A 15-tooth pinion in the middle of a robot joint drives three cranks at a quarter of its speed, and each crank needs this gear. The pinion has module 1.25, 20° teeth with a profile shift of +0.3, is 12 mm wide and stands 46.875 mm from the crank. The crank's end is a 14-tooth spline of module 1.25 with 20° flanks, 19.75 mm across, with grooves for two 24 mm snap rings that leave 5.6 mm between them. The gear turns in a 79 mm pocket. Its teeth carry 280 N, or 1.4 kN in an emergency stop, in grease. All three gears mesh at once, so teeth and crank must be in phase. 9,000 a year.

A quarter of the speed means 60 teeth. The centre distance is the standard 1.25 × 75 / 2 = 46.875 mm, so the pinion's +0.3 shift has to be balanced by −0.3 here. That gives a 76.75 mm tip circle, 1.1 mm clear of the pocket.

The face is 7 mm wide. In a stop, 1,400 / (7 × 1.25) = 160 MPa is the nominal tooth stress before the form factor, which suits case-hardened 16MnCr5. The pinion's extra width lies on the motor side, so a pinion that stands a little high still covers the whole face.

The snap rings allow only 5.6 mm at the hub, so both sides have a dished seat 0.7 mm deep. The rings lie partly sunk in it.

The blank is turned from bar and the spline broached. The teeth are hobbed in phase with the spline, with one tooth in line with a spline space. A small dot on that line is set to the crank's mark in assembly. The spline has 0.02 mm of side play.

The model, in CadQuery:

```python
"""Spur gear. A tooth, a space of the spline and the timing dot lie on +x."""

import math
import cadquery as cq

EDGE = 0.5  # chamfer of edges
MODULE = 1.25
PRESSURE_ANGLE = 20
GEAR_TEETH = 60
SHIFT = 0.3  # the pinion's profile shift; the gears have as much the other way
BACKLASH = 0.04  # taken off each wheel's teeth
GEAR_TIP_D = MODULE * (GEAR_TEETH + 2 - 2 * SHIFT)
GEAR_W = 7
DISH_D, DISH_FLOOR_D, DISH_DEPTH = 33, 31, 0.7  # seat of the snap ring
HUB_W = GEAR_W - 2 * DISH_DEPTH
SPLINE_TEETH, SPLINE_D, SPLINE_SHIFT = 14, 19.75, 1.15  # tip and root of DIN 5480 W 20 x 1.25 x 14, with flanks of 20 degrees in place of 30
SPLINE_BORE, SPLINE_PLAY = 17.7, 0.02  # a side fit that is tapped on where hardening has closed it
GEAR_DOT_R, GEAR_DOT_DEPTH = 11.3, 0.3  # timing dot, which is set to the crank's and then covered by the snap ring
DOT_D = 1


def polar(r, degrees):
    return r * math.cos(math.radians(degrees)), r * math.sin(math.radians(degrees))


def flank_angle(teeth, shift, thinning, r):
    """Half the angle that an involute tooth takes at radius r."""
    alpha, pitch_r = math.radians(PRESSURE_ANGLE), MODULE * teeth / 2
    roll = math.acos(min(pitch_r * math.cos(alpha) / r, 1))
    thickness = MODULE * (math.pi / 2 + 2 * shift * math.tan(alpha)) - thinning
    return math.degrees(thickness / 2 / pitch_r + math.tan(alpha) - alpha - math.tan(roll) + roll)


def toothed(teeth, shift, thinning, tip_d):
    """The outline of an involute wheel with a tooth on +x."""
    foot, tip, pitch = MODULE * (teeth - 2.5 + 2 * shift) / 2, tip_d / 2, 360 / teeth
    flank = [(r, flank_angle(teeth, shift, thinning, r)) for r in (foot + (tip - foot) * k / 4 for k in range(5))]
    wheel = cq.Workplane("XY").moveTo(*polar(foot, -flank[0][1]))
    for middle in (k * pitch for k in range(teeth)):
        rising, falling = ([polar(r, middle + side * a) for r, a in flank] for side in (-1, 1))
        wheel = (
            wheel.threePointArc(rising[1], rising[2])
            .threePointArc(rising[3], rising[4])
            .threePointArc(polar(tip, middle), falling[4])
            .threePointArc(falling[3], falling[2])
            .threePointArc(falling[1], falling[0])
            .threePointArc(polar(foot, middle + pitch / 2), polar(foot, middle + pitch - flank[0][1]))
        )
    return wheel.close()


side = [(SPLINE_BORE / 2, HUB_W / 2), (DISH_FLOOR_D / 2, HUB_W / 2), (DISH_D / 2, GEAR_W / 2), (GEAR_TIP_D / 2, GEAR_W / 2)]
gear = (
    cq.Workplane("XZ")
    .polyline(side + [(r, -z) for r, z in side[::-1]])
    .close()
    .revolve(360, (0, 0, 0), (0, 1, 0))
    .edges(cq.selectors.RadiusNthSelector(-1))
    .chamfer(EDGE)
)
gear = gear.intersect(toothed(GEAR_TEETH, -SHIFT, BACKLASH, GEAR_TIP_D + EDGE).extrude(GEAR_W, both=True))
gear = gear.cut(toothed(SPLINE_TEETH, SPLINE_SHIFT, -SPLINE_PLAY, SPLINE_D + EDGE / 2).extrude(GEAR_W, both=True))
dot = cq.Workplane("XY", origin=(GEAR_DOT_R, 0, HUB_W / 2)).circle(DOT_D / 2).extrude(-GEAR_DOT_DEPTH)

result = gear.cut(dot)
```
